- One sheet of a servo motor's stator packet, 200 mm long, bonded and shrunk into an aluminium housing bored to 120.
- Rotor: six poles, 70.8 across, magnets spanning 50° each, about 0.77 T in the air gap. The field alternates at 150 Hz at full speed.
- Winding: nine coils, each filling two slots alone. A coil side is 84 wires of 0.8 mm (42 mm² of copper) in a 0.3 mm liner, fed in by hand one wire at a time.
- A lead channel in the housing, 22 wide with its roof 62.5 from the axis, runs along the packet and needs a floor that also lines the sheets up.
- The fit must hold 60 N m at 130 °C.
- Enough sheets for 1,000 motors a year.

Nine coils with two sides each make 18 slots. At 150 Hz, 0.5 mm M400-50A is fine enough, and 400 sheets make the packet. That is 400,000 a year, so a progressive die pays.

The bore is 72, which leaves 0.6 mm of air. The slots widen outward from 7 to 11.2 mm, so each tooth stays about 6.3 mm wide. It collects the flux of 12.6 mm of bore: 0.77 × 12.6 / 6.3 = 1.5 T. Behind the slots about 10 mm of iron remains, and 8.5 under the lead notch, where half a pole's flux gives 0.77 × 31.4 / 2 / 8.5 = 1.4 T.

Inside the liner a slot offers about 95 mm², so the copper fills 45 %, which hand winding can manage. The 2.5 mm mouth lets single wires through. The outside is 120.25, the interference for the shrink fit. The one notch, 22 wide with its floor at 58.5, lines up the sheets.

The model, in CadQuery:

```python
"""Stator lamination."""

import cadquery as cq

CHANNEL_W = 22
STATOR_D = 120
STATOR_BORE = 72
SHRINK_FIT = 0.25  # the housing goes on at 200 C; at 130 C the fit is still 0.1 tight, and holds over 2000 N m
STATOR_SHEET, SLOTS = 0.5, 18
SLOT_GAP, SLOT_LIP_R, SLOT_NEAR, SLOT_FAR = 2.5, 37, (38.2, 3.5), (50, 5.6)  # near and far: radius, half width
NOTCH_R = 58.5  # one notch lines the sheets up, and is the floor of the lead channel


def both_sides(half):
    return [(u, -v) for u, v in half] + half[::-1]


SLOT = both_sides([(STATOR_BORE / 2 - 1, SLOT_GAP / 2), (SLOT_LIP_R, SLOT_GAP / 2), SLOT_NEAR, SLOT_FAR])
SLOT_ANGLES = [360 / SLOTS * (k + 0.5) for k in range(SLOTS)]

slot = (
    cq.Workplane("XY")
    .polyline(SLOT)
    .close()
    .extrude(STATOR_SHEET)
    .edges("|Z and >X")
    .fillet(1.5)
)
notch = (
    cq.Workplane("XY", origin=(0, NOTCH_R, 0))
    .box(CHANNEL_W, STATOR_D / 2 + 0.5 - NOTCH_R, STATOR_SHEET, centered=(True, False, False))
)

lamination = (
    cq.Workplane("XY")
    .circle((STATOR_D + SHRINK_FIT) / 2)
    .circle(STATOR_BORE / 2)
    .extrude(STATOR_SHEET)
    .cut(notch)
)
for angle in SLOT_ANGLES:
    lamination = lamination.cut(slot.rotate((0, 0, 0), (0, 0, 1), angle))

result = lamination
```
